A gear's pin is pushed through a crawler's side wall from inside and must be drawn tight from outside with a single key, the hull being shut. The pin ends in an 8.9 mm hexagon, which reaches 2 mm above the floor of a square recess in the wall and has an M6 thread with a mouth countersunk to 8 mm; the recess is 16.26 mm wide with 4.13 mm corners and 5 mm deep, and nothing may stand out of it. This piece goes between pin, wall and an M6 countersunk screw with a 13.4 mm head, and stops the pin turning as the screw is done up. It sits in sewage; 240 a year.

A round washer would let the pin spin with the screw, and nobody can hold the pin with the hull shut. So the washer passes the torque on by its shape: a 9 mm hexagon grips the pin, and a 16 mm square outline is held by the recess.

It is milled from flat 316 bar, which suits the sewage and the screw, which is of 316 too. The hexagon is broached through an 8.8 mm pilot hole, with a 0.5 mm lead-in below so that it finds the pin.

At 5 mm thick it fills the recess flush. The countersink takes the head's full width of 13.4 mm, but only 2.3 mm of its 3.7 mm height. The rest hangs in the hexagon and reaches 0.7 mm into the countersunk mouth of the pin's thread, with 0.28 mm to spare a side, so the screw clamps the washer and does not jam on the pin. The hexagon below the countersink still engages about 1.5 mm of the pin, above the lead-in. The corners have a 4 mm radius, which lets an ordinary end mill cut the matching recess, and 0.13 mm of play a side lets the washer drop in by hand.

CAD program (CadQuery, mm):

```python
"""Idler washer. Its square keys it in the wall and its hexagon holds the pin, so that one key does the screw up or undoes it."""

import math

import cadquery as cq

EDGE = 0.3  # edge break
LEAD_IN = 0.5
SUNK_HEAD = 2.24  # ISO 10642: head over thread
PIN_HEXAGON = 9  # across flats of the hole, which holds the pin's 8.9 mm hexagon against turning
IDLER_WASHER = (16, 4, 5)  # side, corner radius and thickness; square, so that it cannot turn in the wall
IDLER_WASHER_PILOT = 8.8  # drilled before broaching


def hexagon(across):
    return cq.Workplane("XY").polygon(6, across / math.cos(math.pi / 6))


side, radius, thick = IDLER_WASHER
washer = (
    cq.Workplane("XY")
    .box(side, side, thick, centered=(True, True, False))
    .edges("|Z")
    .fillet(radius)
    .faces("|Z")
    .edges()
    .chamfer(EDGE)
    .faces(">Z")
    .workplane()
    .cskHole(IDLER_WASHER_PILOT, 6 * SUNK_HEAD, 90)  # ISO 10642 M6
    .faces("<Z")
    .workplane()
    .cskHole(IDLER_WASHER_PILOT, IDLER_WASHER_PILOT + 2 * LEAD_IN, 90)
    .cut(hexagon(PIN_HEXAGON).extrude(thick))
)

result = washer
```
